We need the upright that joins a desk lamp's arm to its base weight and lets the arm turn. Datum: the weight's top face, on the turning axis.

- **Below:** the weight has a 14.5 mm through hole. An M8 × 20 bolt comes up it, its flange seated 9.5 mm below the datum. A cover leaves a 27 mm opening round the post.
- **Above:** a steel pin, 11.85 mm across and 35 mm long, drops in and turns. Its 15 mm collar rests on the post's top, 50.5 mm above the datum.
- **Side:** an M4 screw enters the pin's groove, centred 21.5 mm above the datum. It holds the pin in when the lamp is lifted.

Loads: 9 N m of bending as the lamp starts to tip, and 45 N of pull when it is carried. Indoors, visible, 60,000 a year.

Bending, a running bore and two threads in one visible piece suit a zinc die casting, which is then reamed, tapped and painted.

The outside tapers from 26.5 mm at the foot, inside the cover's opening, to 17 mm at the top, which still carries the 15 mm collar. The bore is 12 mm, 0.15 mm over the pin, and 38 mm deep, so the pin hangs on its collar and never touches the floor. Even the thin ring at the mouth would see only 9,000 / 363 = 25 MPa.

A 14 mm spigot, 6 mm long, centres the post in the weight. It also lengthens the M8 thread: the bolt engages over 16.5 mm, about twice its diameter. At the side screw the wall is 5.2 mm thick, enough for an M4 thread.

The foot would be a thick lump round the bolt, so ten tapered pockets, 10 mm deep, come in from below. They leave about 1.6 mm of wall outside them.

The model, in CadQuery:

```python
"""Post. z is measured up from the table, so the weight's top face, the datum, is at z = 21.5."""

import cadquery as cq

BASE_H = 24
COVER_WALL = 2.5
WEIGHT_TOP = BASE_H - COVER_WALL
POST_TOP = 72
POST_FOOT_D = 26.5
POST_TOP_D = 17
SPIGOT_D = 14
SPIGOT_L = 6
BASE_BOLT = 8
BORE_D, BORE_DEPTH, POCKET_H = 12, 38, 10
SIDE_SCREW, SIDE_SCREW_Z = 4, 43


def turned(*points):
    """The solid that an outline of (radius, z) corners sweeps about z."""
    return cq.Workplane("XZ").polyline(points).close().revolve(360, (0, 0, 0), (0, 1, 0))


machined = True

foot, floor = WEIGHT_TOP - SPIGOT_L, POST_TOP - BORE_DEPTH
post = turned(
    (0, foot),
    (SPIGOT_D / 2 - 0.2, foot),
    (SPIGOT_D / 2, WEIGHT_TOP),
    (POST_FOOT_D / 2, WEIGHT_TOP),
    (POST_TOP_D / 2, POST_TOP),
    (0, POST_TOP),
)
post = post.edges(">Z").fillet(0.6)

# a ring of pockets keeps the walls even
pocket = cq.Workplane(obj=cq.Solid.makeCone(2.1, 1.2, POCKET_H)).faces(">Z").edges().fillet(0.6)
pockets = (
    cq.Workplane("XY", origin=(0, 0, WEIGHT_TOP))
    .polarArray((POST_FOOT_D + SPIGOT_D) / 4 - 0.6, 18, 360, 10)
    .eachpoint(lambda loc: pocket.val().moved(loc))
)
post = post.cut(pockets)

if machined:  # reamed bore, M8 below it, M4 at the side
    bore = turned(
        (0, foot),
        (BASE_BOLT / 2, foot),
        (BASE_BOLT / 2, floor - 1.2),
        (BORE_D / 2, floor),
        (BORE_D / 2, POST_TOP),
        (0, POST_TOP),
    )
    side_screw = (
        cq.Workplane("YZ", origin=(0, 0, SIDE_SCREW_Z))
        .circle(SIDE_SCREW / 2)
        .extrude(POST_FOOT_D)
    )
    post = post.cut(bore).cut(side_screw)

result = post
```
